- **Role:** one of two top rails, left and right, of the frame in a soft serve freezer. The full hopper hangs from a cover that lies on them.
- **Datum:** inner face of the front panel; y runs back along the rail.
- **Posts:** three under each rail, 25 mm square, centred at y = 12.5, 243 and 686. The rail is welded on top, and its ends mustn't stand past the outer posts' outer faces.
- **Cover:** 1.5 mm stainless sheet with 4.8 mm holes on the rail's centreline at y = 48.5, 348.5 and 648.5. It comes off for repair.
- **Load:** 300 N for hopper, mix and a resting hand, shared by both rails. Take 150 N in the middle of the longest span.
- **Conditions:** damp, cold air.
- **Quantity:** 400 a year.

Square tube of 25 × 2 mm in S235 matches the posts, so all faces are flush for the panels and the welds are plain butt joints. The rail is sawn to 698.5 mm, from the front post's outer face to the rear one's.

The longest span is 686 − 243 = 443 mm. With 150 N in its middle the moment is 150 × 443 / 4 = 16,600 N mm. Two screw holes fall within this span; at a hole, with the rounded corners also taken off, the section modulus is about 1,100 mm³ and the stress at most 15 MPa. Strength isn't what sets the size: the wall has to hold a screw thread, and the tube has to match its neighbours.

Three 3.3 mm holes take 4.2 mm tapping screws straight into the 2 mm wall, so the cover needs no nuts inside a closed tube. They are drilled through both walls, and the rail is powder coated after welding.

CAD program (CadQuery, mm):

```python
"""Freezer rail, drawn on end: z is the brief's y, from the same datum, and x points up in the freezer."""

import cadquery as cq

TAPPING_PILOT = 3.3

WALL = 1.5
TUBE_WALL = 2
TUBE_R = 3
FZ_TUBE = 25
FZ_FRONT = 60
FZ_BACK = 760
FZ_RAIL_L = FZ_BACK - FZ_FRONT - WALL
FZ_TOP_SCREW_Y = (110, 410, 710)


def rounded(w, h, r, length):
    return (
        cq.Workplane("XY")
        .box(w, h, length, centered=(True, True, False))
        .edges("|Z")
        .fillet(r)
    )


size = FZ_TUBE
length = FZ_RAIL_L
pierced = [(0, y - FZ_FRONT - WALL) for y in FZ_TOP_SCREW_Y]
d = TAPPING_PILOT

holes = cq.Workplane("YZ").pushPoints(pierced).circle(d / 2).extrude(size, both=True)

result = (
    rounded(size, size, TUBE_R, length)
    .cut(rounded(size - 2 * TUBE_WALL, size - 2 * TUBE_WALL, TUBE_R - TUBE_WALL, length))
    .cut(holes)
)
```
